- This is the stationary ring of a robot joint's output bearing.
- All depths run backward from its front face, where a toothed ring bolts on.
- Rollers: 38, each 4 diameter x 3.8 with 0.2 chamfers, axes crossed at 45°, on a 50 circle at depth 9.3. The outer ring is one closed piece of 51 bore, so the rollers can't enter through it.
- Toothed ring: 37.99 js6 spigot, 2 long; O-ring 38 x 0.6 round it; M3 bolts in twelve places on a 44 circle, reaching 3.3 deep or more.
- A shaft seal of 49 bore runs at depth 4.6. A rubber lip runs on the back face at about radius 22.5, depth 13.2.
- A flexing toothed tube passes through, 36 across at most.
- Load: 2,500 N sideways with 75 Nm of tilt, about 820 N on the worst roller. The axis is level.
- Yearly need: 5,000.

820 N on 2.7 mm of track is about 2,400 MPa, so the groove must be bearing-hard. I forge and turn the ring in 100Cr6, drill and tap it, then harden it right through to about 60 HRC and grind the track, the 49 mm seal land and the fits. The threads lie only 1 mm beneath that land, too close to stay soft if the surface alone were hardened, so they go hard with the rest.

The rollers enter through a 6 mm radial hole from the bore; tilted at 45° they are 5.2 mm tall. The hole lies midway between two threads, and its edge is at depth 6.3, clear of the seal lip at 4.6. A plug closes it, held by a pin in a blind hole from the back, and the track is ground with the plug in place.

The 90° groove has a relief at its root for the wheel. The bore is 36.6 mm, so the tube clears. At the front, a 38 H6 seat 2.5 mm deep takes the spigot, with a step for the O-ring. The threads are 5.8 mm deep.

The part in CadQuery (millimetres):

```python
"""Inner ring, about Z: the front face is at z = 17.5 and the back at z = 4.3, so a depth from the front is 17.5 - z."""

from math import radians, sqrt, tan
import cadquery as cq

EDGE = 0.3  # lead-in on pilots and outside edges
HOLE_EDGE = 0.15  # chamfer at the mouth of a hole
DRILL_POINT = 140
M3 = 3
M3_CORE = 2.5
RECESS_FLOOR = 4.3
INNER_FACE = 17.5
SPLINE_PCD, SPLINE_PLACES = 44, 12
SPIGOT_SEAT_D = 38
ROLLER_PCD, ROLLER_Z = 50, 8.2
ROLLER_D = 4
TRACK_DEPTH = ROLLER_D / sqrt(2)  # from the roller circle to the apex of each 90 degree groove
RELIEF_WIDTH, RELIEF_DEPTH = 0.8, 2.9  # wheel run-out at the apex, from the roller circle
INNER_BORE = 36.6
SPIGOT_SEAT_DEPTH = 2.5
FRONT_THREAD, FRONT_DRILLED = 5.8, 6.6
PLUG_HOLE = 6
PIN_D = 2
PIN_R = 20.2
PIN_SEAT, PIN_DRILL, PIN_DRILLED = 8.5, 1.8, 9.2
SEAL_BORE = 49
SEAL_LEAD_IN = 0.8
FRONT_GROOVE_WIDTH, FRONT_GROOVE_DEPTH = 0.9, 0.48


def turned(points):
    """A half section through (r, z) points, revolved about Z."""
    return cq.Workplane("XZ").polyline(points).close().revolve(360, (0, 0, 0), (0, 1, 0))


def track(side, land_r, depth=TRACK_DEPTH):
    """The roller groove from rear to front, sunk into a land: side is 1 in the outer ring and -1 in the inner."""
    apex = ROLLER_PCD / 2 + side * depth
    half = [(land_r, abs(apex - land_r)), (apex - side * RELIEF_WIDTH / 2, RELIEF_WIDTH / 2),
            (ROLLER_PCD / 2 + side * RELIEF_DEPTH, RELIEF_WIDTH / 2)]
    return [(r, ROLLER_Z - h) for r, h in half] + [(r, ROLLER_Z + h) for r, h in half[::-1]]


def blind_hole(drill, drilled, size, depth):
    """A chamfered hole toward -Z that ends in the drill's point, tapped, reamed or ground to size over a depth."""
    mouth, point = size / 2, drill / 2 / tan(radians(DRILL_POINT / 2))
    return turned([(0, 0), (mouth + HOLE_EDGE, 0), (mouth, -HOLE_EDGE), (mouth, -depth), (drill / 2, -depth),
                   (drill / 2, -drilled), (0, -drilled - point)])


bore_r, land_r, seat_r = INNER_BORE / 2, SEAL_BORE / 2, SPIGOT_SEAT_D / 2
seat_z, groove_z = INNER_FACE - SPIGOT_SEAT_DEPTH, INNER_FACE - FRONT_GROOVE_DEPTH

ring = turned([
    (bore_r + EDGE, RECESS_FLOOR),
    (land_r - EDGE, RECESS_FLOOR),
    (land_r, RECESS_FLOOR + EDGE),
    *track(-1, land_r),
    (land_r, INNER_FACE - SEAL_LEAD_IN),
    (land_r - EDGE, INNER_FACE),
    # seats of the spigot and its O-ring
    (seat_r + FRONT_GROOVE_WIDTH, INNER_FACE),
    (seat_r + FRONT_GROOVE_WIDTH, groove_z),
    (seat_r, groove_z),
    (seat_r, seat_z),
    (bore_r + EDGE, seat_z),
    (bore_r, seat_z - EDGE),
    (bore_r, RECESS_FLOOR + EDGE),
])

front_hole = blind_hole(M3_CORE, FRONT_DRILLED, M3, FRONT_THREAD).val()
front_holes = (
    cq.Workplane("XY", origin=(0, 0, INNER_FACE))
    .polarArray(SPLINE_PCD / 2, 180 / SPLINE_PLACES, 360, SPLINE_PLACES)
    .eachpoint(lambda loc: front_hole.moved(loc), True)
)
ring = ring.cut(front_holes)

# loading hole for the rollers
plug_hole = cq.Workplane("YZ", origin=(0, 0, ROLLER_Z)).circle(PLUG_HOLE / 2).extrude(SEAL_BORE)
ring = ring.cut(plug_hole)

pin_hole = (
    blind_hole(PIN_DRILL, PIN_DRILLED, PIN_D, PIN_SEAT)
    .rotate((0, 0, 0), (1, 0, 0), 180)
    .translate((PIN_R, 0, RECESS_FLOOR))
)
ring = ring.cut(pin_hole)

result = ring
```
